- Closes the open end of a square post that houses a star sensor's high-voltage supply.
- Post: aluminium tube, 40 × 40 mm outside with 4 mm corner radii, 3 mm wall, 34 × 34 mm inside with 1 mm corners.
- The supply, a potted block bonded into the post, ends 10 mm below the post's mouth.
- The cap stays on for good. It carries no load beyond a knock in handling.
- Surroundings: dry outdoor air on the ground, later vacuum.
- Needed: 4 a year.

Since the cap never comes off, it is bonded, and needs no threads in the post's 3 mm wall. The price is that the supply can't be reached from this end afterwards.

A plug 33.8 mm square leaves 0.1 mm a side for the adhesive. It goes 6 mm in, enough to locate the cap and give the bond some area, and stops 4 mm short of the supply. Its corners have a 3 mm radius, which clears the tube's 1 mm corners and can be milled with an ordinary cutter.

One side of the plug, and the post's edge under the head, get no adhesive, so that the air between cap and supply can get out. Shut in, it would push on the cap in vacuum with 0.101 N/mm² × 34 mm × 34 mm = 117 N. Should the way clog, the other three sides, about 600 mm², carry that at 0.2 N/mm², which is little for an epoxy.

The head is 44 mm square and 10 mm thick. It overhangs the post by 2 mm all round, so it covers the sawn edge and any small error in the tube. Four caps a year are milled from aluminium block, head from one side and plug from the other, and painted, all but the plug, which stays bare for the adhesive.

CAD program (FreeCAD, mm):

```python
"""Post cap."""

import FreeCAD as App
import Part
from FreeCAD import Vector

GLUE_GAP = 0.2
POST = (40, 180)
POST_WALL = 3
POST_CAP_T = 10


def plate(length, width, corner, thickness, z=0):
    box = Part.makeBox(length, width, thickness, Vector(-length / 2, -width / 2, z))
    uprights = [e for e in box.Edges if abs(e.Vertexes[0].Z - e.Vertexes[1].Z) > 0.001]
    return box.makeFillet(corner, uprights)


def make_post_cap():
    plug = POST[0] - 2 * POST_WALL - GLUE_GAP
    cap = plate(POST[0] + 4, POST[0] + 4, 5, POST_CAP_T)
    return cap.fuse(plate(plug, plug, 3, 6, z=-6)).removeSplitter()


result = make_post_cap()
Part.show(result)
```
